- Closes the place where a cable leaves a motor's rear bell, and keeps the jacket off the metal edge.
- Datum: the motor's axis and the stack face on which the bell stands. The cable leaves square to the axis, 7.4 mm above that face.
- Cable: 4.6 mm jacket.
- Notch in the bell: 6.6 mm wide, round above the cable, with sides that open 3 degrees down to the stack face, where it is open. The wall lies between about 25.7 and 28.2 mm from the axis.
- A metal ring is crimped on the jacket inside. Its collar, 5.4 mm across, ends 26.0 mm from the axis; its flange, 8.4 mm wide, has its outer face at 24.4 and presses outwards when the cable is pulled with 40 N.
- The bell is lowered over this part during assembly.
- Inside the bell: its ceiling is 11.6 mm above the stack face. A circuit board lies 5 to 6 mm above that face and reaches 25.5 mm from the axis; its notch for the cable is 9.8 mm wide.
- Surroundings: up to 110 °C, dry. 10,000 a year.

At 110 °C I choose EPDM, which stands long heat. The part is pressed in a two-part mould with a stepped side core for the hole.

It closes by squeeze. The hole is 4.2 mm for a 4.6 mm jacket. The neck is 7.0 mm wide for a 6.6 mm notch, and the foot stands 0.4 mm below the bell's seat, so the stack presses it up.

A lip 1 mm thick lies on each side of the wall and reaches 1 mm past the neck at its sides; the outer lip does so at the top too. The lips keep the grommet in place while the bell comes down. The inner one also lies between the crimped ring's flange and the bell, and cushions a pull on the cable.

The inner part of the hole opens to 5.4 mm for the ring's collar. About 3 mm of tight hole is left outside it to seal on the jacket. The neck follows the notch's flared sides, so the bell slides down over it.

The part in CadQuery (millimetres):

```python
"""Grommet. Fills the rear bell's notch, with a lip on each side of the wall; drawn as moulded, before it is squeezed. The motor's axis is z, the stack face is z = 0, and the cable leaves along +y."""

import math
import cadquery as cq

BODY_D = 56.4
REAR_BELL_L = 14
DRAFT_IN = 3
STOCK = 0.4  # on the cast faces that are machined
RIM_BORE_D = 52.6
CABLE_D = 4.6
CABLE_H = 7.4  # above the stator
NOTCH_W = 6.6
GROMMET_LIP = 1
GROMMET_GRIP = 0.4  # its hole is this much under the jacket, its neck this much over the notch, and its foot this much proud
CRIMP_T = 0.8  # ring on the jacket's end, which takes pull and twist of the cable
CRIMP_L = 1.6  # of its collar
CRIMP_FLANGE_W = 8.4  # wider than the notch, so that the bell stops it
CRIMP_D = CABLE_D + CRIMP_T


def lean(height, angle):
    return height * math.tan(math.radians(angle))


def polar(radius, angle):
    return radius * math.cos(math.radians(angle)), radius * math.sin(math.radians(angle))


NOTCH_WALL_R = RIM_BORE_D / 2 - lean(CABLE_H + NOTCH_W / 2 + STOCK, DRAFT_IN)
JACKET_END = math.sqrt((NOTCH_WALL_R - GROMMET_LIP) ** 2 - (CRIMP_FLANGE_W / 2) ** 2) - CRIMP_T


def section(points):
    """Half section through the axis, from (radius, height)."""
    return cq.Workplane("XZ").polyline(points).close()


def notch_sketch(width, bottom, draft=DRAFT_IN):
    """The cable's notch seen along the cable: round over its axis and open to the rim."""
    x, z = polar(width / 2, draft)
    flare = x + lean(CABLE_H + z - bottom, draft)
    return (
        cq.Workplane("XZ")
        .moveTo(-x, CABLE_H + z)
        .lineTo(-flare, bottom)
        .lineTo(flare, bottom)
        .lineTo(x, CABLE_H + z)
        .threePointArc((0, CABLE_H + width / 2), (-x, CABLE_H + z))
        .close()
    )


inner, outer, foot, top = NOTCH_WALL_R, BODY_D / 2, -GROMMET_GRIP, CABLE_H + (NOTCH_W + GROMMET_GRIP) / 2

lips = section([
    (inner - GROMMET_LIP, foot),
    (outer + GROMMET_LIP, foot),
    (outer + GROMMET_LIP, top + GROMMET_LIP),
    (outer, top + GROMMET_LIP),
    (outer, top),
    (inner - GROMMET_LIP, top),
]).revolve(360, (0, 0, 0), (0, 1, 0))

wall = (
    section([(inner, foot), (outer, foot), (outer, REAR_BELL_L), (inner, REAR_BELL_L)])
    .revolve(360, (0, 0, 0), (0, 1, 0))
    .cut(notch_sketch(NOTCH_W + GROMMET_GRIP, foot).extrude(-BODY_D))
)

cable = cq.Workplane("XZ", origin=(0, 0, CABLE_H))

grommet = (
    notch_sketch(NOTCH_W + GROMMET_GRIP + 2 * GROMMET_LIP, foot)
    .extrude(-BODY_D)
    .intersect(lips)
    .cut(wall)
    .cut(cable.circle((CABLE_D - GROMMET_GRIP) / 2).extrude(-BODY_D))
    .cut(cable.circle(CRIMP_D / 2).extrude(-(JACKET_END + CRIMP_T + CRIMP_L)))  # for the crimp ring's collar
)

result = grommet
```
